- Joins four rail carriages and a ball nut's housing to the tool slide in front of them.
- Datum: midway between the rails, at the lower carriages' centre height, on the carriages' front faces.
- Carriages: centres at x ±29, z 0 and 61.5; each has four M4 threads on a 26 mm square, 5 mm deep.
- Nut housing: flush with the carriages, M4 threads at x ±5.5, z 54 and 70.
- Slide: lies on the front, with M5 screws at x ±47, z 19 and 67, and two 4 mm dowels at x ±34, z 70. No head may stand proud there.
- A home-switch target with a 4.03 mm stem, 5 mm long and pressed in, stands on the top edge at x 0, 5 mm in front of the carriages; its seat is at z 80.
- Worst load: 200 N upwards, 90 mm in front and 27 mm to one side, held by the screw 39 mm behind.
- Vertical travel at 250 mm/s, in paper dust.
- Made 300 times a year.

The load makes 200 x 0.129 = 25.8 N m, which the carriages take as 420 N a pair. Its 27 mm to the side add 200 x 0.027 = 5.4 N m in the plate's plane, or 88 N a pair sideways. A 10 mm plate of 6061-T6, 104 mm wide and 102 mm high, spreads that over sixteen screws.

The thickness also suits the screws. The M4 heads sink 4.3 mm, which puts them 0.3 mm below the face, and leave 5.7 mm of metal beneath. An M4 x 10 then enters the carriage by 4.3 mm of its 5 mm thread and can't bottom.

The slide's M5 screws find threads right through the plate. Its dowel holes are reamed to 3.98 mm, so the pins stay in the saddle when the slide comes off.

The target's stem is pressed into a 4 mm hole reamed 5.5 mm deep in the top edge, at mid-thickness, with 3 mm of wall to either face. Everything else is milled and drilled from the front in one set-up, so carriage holes and dowels keep their relation. The finish is black anodising.

The model, in CadQuery:

```python
"""Saddle. Ties four carriages and the nut housing. Origin: middle of the back face's lower edge, 22 mm below the brief's datum. The constants give heights in the tool head, where this edge lies at SADDLE_Z."""

import cadquery as cq

SIDES = (-1, 1)
CLEAR = {2.5: 2.9, 3: 3.4, 4: 4.5, 5: 5.5, 6: 6.6, 8: 9}  # ISO 273 medium
COUNTERBORE = {3: 6.2, 4: 8, 5: 9.5, 6: 11, 8: 15}
LEAD_IN = 0.3
PRESS = 0.02  # the slide's dowel holes are reamed this much under their pins
DOWEL = 4
RAIL_X = 29
CARRIAGE_H = 28
CARRIAGE_HOLES = 26
CARRIAGE_Z = (135, 196.5)
CARRIAGE_SCREWS = [(s * RAIL_X + u * CARRIAGE_HOLES / 2, z + v * CARRIAGE_HOLES / 2) for s in SIDES for z in CARRIAGE_Z for u in SIDES for v in SIDES]
HOUSING_SCREWS = [(s * 5.5, z) for s in SIDES for z in (189, 205)]
SWITCH_Y = -33
TARGET_STEM_D = 4
TARGET_HOLE_L = 5.5
SADDLE_Z, SADDLE_W, SADDLE_T, SADDLE_SINK, SLIDE_TOP = 113, 104, 10, 4.3, 215
SLIDE_SCREW_X = 47
SLIDE_SCREW_Z = (154, 202)
SLIDE_DOWEL_X = 34
SLIDE_DOWEL_Z = 205

saddle = cq.Workplane("XY", origin=(0, -SADDLE_T, 0)).box(SADDLE_W, SADDLE_T, SLIDE_TOP - SADDLE_Z, centered=(True, False, False))

saddle = (
    saddle.copyWorkplane(cq.Workplane("XZ", origin=(0, -SADDLE_T, 0)))
    .pushPoints([(x, z - SADDLE_Z) for x, z in CARRIAGE_SCREWS + HOUSING_SCREWS])
    .cboreHole(CLEAR[4], COUNTERBORE[4], SADDLE_SINK)
    .pushPoints([(s * SLIDE_SCREW_X, z - SADDLE_Z) for s in SIDES for z in SLIDE_SCREW_Z])
    .hole(5)
    .pushPoints([(s * SLIDE_DOWEL_X, SLIDE_DOWEL_Z - SADDLE_Z) for s in SIDES])
    .cskHole(DOWEL - PRESS, DOWEL - PRESS + 2 * LEAD_IN, 90)
)

# A blind reamed hole, drilled a little deeper.
saddle = (
    saddle.copyWorkplane(cq.Workplane("XY", origin=(0, SWITCH_Y + CARRIAGE_H, SLIDE_TOP - SADDLE_Z)))
    .pushPoints([(0, 0)])
    .cskHole(TARGET_STEM_D, TARGET_STEM_D + 2 * LEAD_IN, 90, TARGET_HOLE_L)
    .pushPoints([(0, 0)])
    .hole(TARGET_STEM_D - 0.2, TARGET_HOLE_L + 1)
)

result = saddle
```
